This is the lower housing of a vacuum dock, with mains parts inside; 100,000 a year. The datum is the dock's middle on the floor, x right, y back.

Outside: 225 x 178 mm at z 3, leaning in 0.55° up to a seam at z 151; corners R38 left, R20 right. A separate panel fills the front below z 126, from x −86 round the right corner to y −72. The upper housing's wall is 2.5 mm thick.

Base posts end at z 151.5 and bag-chamber bosses start at z 154, at (−70, ±44), (66, 64), (68, −42); 2.9 mm screws join them. Between them pass a 55.6 mm rubber neck at (22, 11), whose 70 mm shoulder at z 151.5 pushes up with 34 N, and a 34 mm square pipe at (−54, 0). Hands reach plugs within x ±57, y −73 to −42.

Air passes through 86 x 76 mm foam pads at z 70.3: right y 15, left y 0. Status light: 3.6 mm, front, z 137. Cord bushing: 11.1 mm with 10 mm flats, rear, x −60, z 22, for a 2.5 mm wall.

Mains parts inside call for a flame-rated plastic, so this is PC-ABS V0, injection moulded. Side cores form the vent fields, the front opening with the light's hole, and the cord's hole.

Walls are 2.5 mm, which also suits the bushing. The top closes in a 2.5 mm deck, raised 3 mm above the seam. The deck fills the gap between posts and bosses, so the screws clamp it without fixings of its own. Its edge stands 0.2 mm inside the upper housing's wall and locates it. It also takes the rubber neck's 34 N.

The deck has a 56 mm hole for the neck, a 34.6 mm square one for the pipe and a 114 x 31 mm hatch over the plugs.

Each side has 137 vent holes of 3.4 mm in staggered rows, about 1,240 mm² in all. The field measures 84 x 58 mm, so the foam covers every hole.

The part in FreeCAD (millimetres):

```python
"""Dock lower shell."""

import math
import FreeCAD as App
import Part
from FreeCAD import Vector

DOCK_WALL = 2.5
DRAFT = 0.6
PLAY = 0.2
BIG_CLEAR = 3.2
DOCK_W = 225
DOCK_D = 178
DOCK_R = (38, 20)
DOCK_DRAFT = 0.55  # the sides lean so much toward the seam
SKIRT_Z = 3
SEAM_Z = 151
FRONT_X, FRONT_Z, FRONT_WRAP, LIGHT_Z, LIGHT_D = -86, 126, -72, 137, 3.6
HOLE_D, HOLE_COLUMNS, HOLE_ROWS, HOLE_PITCH, HOLE_Z, HOLE_Y = 3.4, 11, 7, (8.1, 9.1), 70.3, (15, 0)  # the field's middle, right and left
STEP_Z = SEAM_Z + 3
DOCK_POSTS = [(-70, 44), (-70, -44), (66, 64), (68, -42)]
RISER_AT = (-54, 0)
RISER = 34
DOCK_MOTOR = (22, 11)
PLUG_HATCH = (-57, 57, -73, -42)  # in the lower shell's deck, over the board's plugs
CORD_AT = (-60, 22)


def tan(angle):
    return math.tan(math.radians(angle))


def rect(x0, x1, y0, y1, r, z):
    """The outline of a rounded rectangle at height z."""
    left, right = r if isinstance(r, tuple) else (r, r)  # one radius at the left, one at the right
    corners = [
        (x1 - right, y0 + right, right, 270),
        (x1 - right, y1 - right, right, 0),
        (x0 + left, y1 - left, left, 90),
        (x0 + left, y0 + left, left, 180),
    ]
    arcs = [Part.makeCircle(radius, Vector(x, y, z), Vector(0, 0, 1), a, a + 90) for x, y, radius, a in corners]
    edges = []
    for i, arc in enumerate(arcs):
        before = arcs[i - 1]
        edges.append(Part.makeLine(before.valueAt(before.LastParameter), arc.valueAt(arc.FirstParameter)))
        edges.append(arc)
    return Part.Wire(edges)


def window(x, y, width, height, r, z):
    return rect(x - width / 2, x + width / 2, y - height / 2, y + height / 2, r, z)


def plate(outline, height):
    return Part.Face(outline).extrude(Vector(0, 0, height))


def polygon(points, out, z):
    """The outline through the counterclockwise points, its sides moved outward."""
    corners = []
    for i, (x, y) in enumerate(points):
        p = Vector(x, y, z)
        before = Vector(*points[i - 1], z)
        after = Vector(*points[(i + 1) % len(points)], z)
        a = (p - before).normalize()
        b = (after - p).normalize()
        n = Vector(a.y + b.y, -a.x - b.x, 0)
        corners.append(p + n * (out / (1 + a.dot(b))))
    return Part.makePolygon(corners + corners[:1])


def dock_plan(inset, z):
    return window(0, 0, DOCK_W - 2 * inset, DOCK_D - 2 * inset, tuple(r - inset for r in DOCK_R), z)


SEAM_INSET = (SEAM_Z - SKIRT_Z) * tan(DOCK_DRAFT)


def lower_skin(inset, top=SEAM_Z):
    lean = (top - SKIRT_Z) * tan(DOCK_DRAFT)
    return Part.makeLoft([dock_plan(inset, SKIRT_Z), dock_plan(inset + lean, top)], True, True)


def vent_holes(side):
    y, z = HOLE_Y[side < 0], HOLE_Z
    holes = []
    for fewer in (0, 1):
        columns, rows = HOLE_COLUMNS - fewer, HOLE_ROWS - fewer
        for i in range(columns):
            for j in range(rows):
                at = Vector(side * 105, y + (i - (columns - 1) / 2) * HOLE_PITCH[0], z + (j - (rows - 1) / 2) * HOLE_PITCH[1])
                holes.append(Part.makeCylinder(HOLE_D / 2, 15, at, Vector(side, 0, 0)))
    return holes


def front_opening(out):
    """What the front panel takes of the lower shell."""
    plan = [(FRONT_X - out, -120), (140, -120), (140, FRONT_WRAP + out), (95, FRONT_WRAP + out), (90, -60), (FRONT_X - out, -60)]
    top, bottom = FRONT_Z + out, SKIRT_Z - 1
    return Part.makeLoft([polygon(plan, 0, top), polygon(plan, (top - bottom) * tan(DRAFT), bottom)], True, True)


def cord_hole():  # for a strain relief bushing, 11.1 with flats at 10
    x, z = CORD_AT
    bore = Part.makeCylinder(11.1 / 2, 20, Vector(x, 80, z), Vector(0, 1, 0))
    return bore.common(Part.makeBox(12, 20, 10, Vector(x - 6, 80, z - 5)))


def riser_outline(out, z):
    return window(*RISER_AT, RISER + 2 * out, RISER + 2 * out, 3 + out, z)


step = SEAM_INSET + DOCK_WALL + PLAY
shell = lower_skin(0)
shell = shell.makeChamfer(0.5, [e for e in shell.Edges if e.BoundBox.ZMin > SEAM_Z - 0.01])
shell = shell.fuse(plate(dock_plan(step, SEAM_Z), STEP_Z - SEAM_Z)).removeSplitter()  # locates the upper shell
shell = shell.cut(lower_skin(DOCK_WALL, SEAM_Z - DOCK_WALL))
shell = shell.cut(plate(dock_plan(step + DOCK_WALL, SEAM_Z - DOCK_WALL), STEP_Z - SEAM_Z))
shell = shell.cut(front_opening(PLAY))
for s in (1, -1):
    shell = shell.cut(vent_holes(s))
shell = shell.cut(Part.makeCylinder(LIGHT_D / 2, 20, Vector(0, -80, LIGHT_Z), Vector(0, -1, 0)))
shell = shell.cut(cord_hole())

deck_z = STEP_Z - DOCK_WALL
openings = [
    Part.makeCylinder(56 / 2, DOCK_WALL, Vector(*DOCK_MOTOR, deck_z)),
    plate(riser_outline(0.3, deck_z), DOCK_WALL),
    plate(rect(*PLUG_HATCH, 5, deck_z), DOCK_WALL),
]
openings += [Part.makeCylinder(BIG_CLEAR / 2, DOCK_WALL, Vector(x, y, deck_z)) for x, y in DOCK_POSTS]
shell = shell.cut(openings)

result = shell.removeSplitter()
Part.show(result)
```
